- Two of these pieces form the foot of a 440 g desk globe. One lies flat on the table. The other touches it at the rear and rises at 34° to the front.
- At its high point the upper piece carries a round hoop, 200 mm outside, of 4.5 mm wire. The hoop leans back 25°, which puts the ball's centre 43 mm behind that point.
- The hoop, ball and axle together weigh about 300 g.
- Load: 50 N straight down through the ball's centre, with no lasting bend.
- The globe must stay upright on a 10° slope, facing any way.
- Room: 220 × 220 mm in plan; the whole globe is at most 300 mm high.
- Dry rooms; gold-coloured.
- 60,000 a year, at low cost.

The foot has to bring the ball over its own middle and carry a load that hangs between two single contacts. A plain closed ring does both jobs with one part number.

It is 125 mm outside. At the given slope and lean, that puts the ball's centre about 6 mm behind the middle of the base, and the globe tips only at about 24°. Its height comes to 259 mm.

The wire is 5.5 mm mild steel, which welds easily. It is 2.2 times as stiff as the hoop's 4.5 mm wire, and the pair puts 140 g low down. The 50 N load acts 55 mm from the rear contact, so 2.75 Nm passes there into the two sides of the ring.

The ring is rolled from coil and butt welded. The seam is placed at the rear contact, where the bead between the rings covers part of it. Brass plating follows all welding.

The part in OpenSCAD (millimetres):

```openscad
// Stand ring.

$fn = 96;

stand_d = 125;
stand_wire = 5.5;
stand_r = (stand_d - stand_wire) / 2;

rotate_extrude($fn = 256)
    translate([stand_r, 0])
        circle(d = stand_wire, $fn = 96);
```
